Four a year are needed of the fitting that receives a locating pin when a drone's outer wing panel is slid home. The pin is steel, 8 mm in diameter, and reaches 19 mm past the outer face of the panel's root rib, a 4 mm plywood sheet with a 16.4 mm hole for the fitting. It carries up to 500 N sideways and sits 735 mm behind the spar about which the panel could twist. Crews push the 7 m panel on by hand, so the pin may arrive a millimetre or two off line. The fitting may not stand proud of the rib's outer face. It is used in air down to -70 C, and the panel comes off for every road journey.

The fitting must find the pin, then hold it closely, many times over. I turn it from 6061-T6 and leave it bare, because the steel pin slides in it only when the panel goes on or comes off.

The mouth is a 45 degree funnel, 12.2 mm wide, that narrows to 8.2 mm over 2 mm of depth. It catches a pin that is 2 mm off. The straight bore behind it is 8 mm long and sees 500 / (8 x 8) = 8 MPa. Its 0.2 mm of play lets the panel turn by only 0.1 / 735, less than a hundredth of a degree, to either side.

The bore is open at the back, so the pin can run through and its length doesn't matter. A 16 mm spigot sits in the rib's hole with 0.2 mm all round for glue, and a flange of 44 x 2 mm spreads the load over the plywood behind. I bond it with the panel in place, so that the pin sets its position and the panel's incidence comes out right.

The part in OpenSCAD (millimetres):

```openscad
// Drag bush. Its funnel leads the pin in. It is bonded with the panel in place, at its incidence

$fn = 96;

load_rib = 4;
drag_pin = 8;  // diameter
drag_play = 0.2;
drag_spigot = 16;
drag_flange = [44, 2];
drag_bush = 10;

eps = 0.01;

// Outside of the bush, from the face that lies flush with the rib's outer face.
module drag_profile(length) {
    spigot = drag_spigot / 2;
    cylinder(r1 = spigot - 0.3, r2 = spigot, h = 0.3);
    translate([0, 0, 0.3])
        cylinder(r = spigot, h = length - 0.3);
    translate([0, 0, load_rib])
        cylinder(d = drag_flange[0], h = drag_flange[1]);
}

module drag_bore() {
    bore = (drag_pin + drag_play) / 2;
    translate([0, 0, -eps])
        cylinder(r = bore, h = drag_bush + 2 * eps);
    translate([0, 0, -eps])
        cylinder(r1 = bore + 2 + eps, r2 = bore, h = 2 + eps);
}

difference() {
    drag_profile(drag_bush);
    drag_bore();
}
```
